Before each flight, the crew lifts a 3 kg drone on two fingertips to check its balance. This part marks the spot under each wing and rests on the finger.

Heights are from the outer face of the lower skin.
- The skin is 0.75 mm thick, with a round hole of 6.2 mm.
- A plywood rib, 1.5 mm thick, stands across the middle of the hole. Its lower edge is 0.85 mm above the datum. It is solid for 5 mm fore and aft of the hole's centre, and for 12 mm up.
- The part must be found by touch, and stay put in wet grass.
- With the aircraft lying level, the ground is 26 mm below the skin; keep the part within 15 mm.
- Load: 15 N upward.
- 20 are needed a year.

A fingertip needs a small round knob, and the rib is the only firm thing above the hole. So the peg is a knob on a forked stem that straddles the rib.

The stem is 6 mm across and fits the 6.2 mm hole. Its slot is 1.8 mm wide for the 1.5 mm rib, which leaves two prongs, each 2.1 mm thick and 8 mm long. They are glued to both faces of the wood. The bottom of the slot sits under the rib's edge, so the 15 N goes straight into the rib and not into the skin.

The head is a 9 mm dome that stands about 8 mm proud: easy to feel, and well off the ground. A short cone leads from stem to dome.

PA12 from the powder printer suits 20 a year and does not mind damp. The slot and the dome come in one step, with no second operation.

The model, in CadQuery:

```python
"""Finger peg. Stands under the balance line; its forked stem straddles the root rib.

Z points up from the bottom of the slot, which lies 0.1 mm under the rib's edge for the glue: 0.75 mm above the outer face of the lower skin.
"""

import math

import cadquery as cq

PLAY = 0.3  # rib in the slot
PLY = 1.5
PEG_D = 9
PEG_H = 9
PEG_STEM = 6

r = PEG_D / 2
diagonal = r * math.sqrt(0.5)

peg = (
    cq.Workplane("XZ")
    .moveTo(0, 8)
    .lineTo(PEG_STEM / 2 - 0.5, 8)
    .lineTo(PEG_STEM / 2, 7.5)
    .lineTo(PEG_STEM / 2, -2)
    .lineTo(r, -PEG_H + r)
    .threePointArc((diagonal, -PEG_H + r - diagonal), (0, -PEG_H))
    .close()
    .revolve(360, (0, 0, 0), (0, 1, 0))
)
slot = cq.Workplane("XY").box(PLY + PLAY, PEG_D, 10, centered=(True, True, False))

result = peg.cut(slot)
```
